Utility crews padlock a switchgear handle either closed or open, and this fixed part gives the shackle, up to 10 mm thick, something to hold. Measured from the handle shaft's axis and the tank wall, a 42 mm round hub stands 30 mm out, two M8 studs at (26, ±36) mm reach 40 mm out and carry nuts whose tops are 16 mm out, and a third stud with its nut stands at (-44, 0); the handle is up to 12 mm thick, its inner face is 47 mm out, and its padlock hole, 83 mm from the axis, stops at -5° and at 85° from the first direction. Half of the handles turn the opposite way, with these angles mirrored; someone may pull a locked handle with 250 N at 318 mm, in damp outdoor air behind a cabinet door, and 800 parts are needed a year.

The lock has to work at both ends of a 90° swing, so the plate has two 16 mm holes on the handle's 83 mm radius, at -5° and 85°. A 10 mm shackle passes with 6 mm to spare, which leaves room for the start of its bend.

Each hole is in a tab that is stepped out 24 mm, to 3 mm from the handle. Through a flat plate no padlock could be closed where the tank wall lies behind the hole: the shackle would need a straight leg of 4 + 27 + 12 = 43 mm, and the 16 mm between plate and wall would take neither that leg nor the padlock's body. Through the tab it needs 4 + 3 + 12 = 19 mm. The padlock's body stays outside the handle, and the bend of the shackle has 40 mm behind the tab. The open leg goes in from behind, where the handle is 47 mm from the wall, so it can be about that long, measured over the bend. The tabs are 48 mm wide, a little less than the handle, so that the shackle's other leg passes beside both.

It is 4 mm stainless 304, laser-cut, folded, tumbled and passivated, so there is no coating for a shackle to scrape off. The stepped plate can't be turned over, so handles that turn the opposite way need the other hand, and 400 of each are made a year. Both hands are cut as the same blank and folded opposite ways.

Pulling a locked handle loads the shackle with 250 × 318 / 83 = 960 N. On a 10 mm shackle that is 960 / (10 × 4) = 24 MPa in the hole. It also twists the tab's riser, which stands 23 mm nearer the axis than the hole: 960 × 23 = 22 000 N mm gives 3 × 22 000 / (48 × 4²) = 86 MPa in shear, and this steel yields at about 120 MPa.

Two 9 mm holes fit the studs nearest the grip. The 44 mm cut-out clears the hub by 1 mm and is open on the far side, because there the plate ends 12 mm on the grip's side of the axis. Only the arm that carries the tab at 85° reaches past the axis, 5 mm clear of the hub. The third stud and its nut therefore stay free.

CAD program (CadQuery, mm):

```python
"""Padlock plate, about the handle shaft's axis. z = 0 is the middle of the sheet on the studs, 18 mm out from the tank wall.
The other hand is its mirror image, with y reversed."""

from math import cos, radians, sin
import cadquery as cq

SEAL_STUDS = ((26, 36), (26, -36), (-44, 0))
ARM_RISE = 5
PADLOCK_R = 83
HANDLE_TURN = 90
STEP = 24  # brings the tabs to 3 mm from the handle


def polar(r, angle):
    return r * cos(radians(angle)), r * sin(radians(angle))


span = (-2, 2)
thickness = span[1] - span[0]

# A tab with its padlock hole, folded with an inside radius of 4 mm
tab = (
    cq.Workplane("XZ", origin=(0, 17, 0))
    .moveTo(45, span[0])
    .lineTo(54, span[0])
    .tangentArcPoint((8, 8))
    .lineTo(62, STEP - 6)
    .tangentArcPoint((4, 4))
    .lineTo(97, STEP + span[0])
    .lineTo(97, STEP + span[1])
    .lineTo(66, STEP + span[1])
    .tangentArcPoint((-8, -8))
    .lineTo(58, 6)
    .tangentArcPoint((-4, -4))
    .lineTo(45, span[1])
    .close()
    .extrude(48)
    .edges("|Z and >X")
    .fillet(5)
    .cut(cq.Workplane("XY").pushPoints([polar(PADLOCK_R, -ARM_RISE)]).circle(16 / 2).extrude(2 * STEP))
)

plate = (
    cq.Workplane("XY", origin=(0, 0, span[0]))
    .polyline([(12, -48), (50, -48), (50, 50), (-24, 50), (-24, 26), (12, 26)])
    .close()
    .extrude(thickness)
    .edges("|Z")
    .fillet(5)
    .pushPoints([(0, 0)])
    .circle(44 / 2)
    .cutBlind(thickness)
    .pushPoints(SEAL_STUDS[:2])
    .circle(9 / 2)
    .cutBlind(thickness)
    .union(tab)
    .union(tab.rotate((0, 0, 0), (0, 0, 1), HANDLE_TURN))
)

result = plate
```
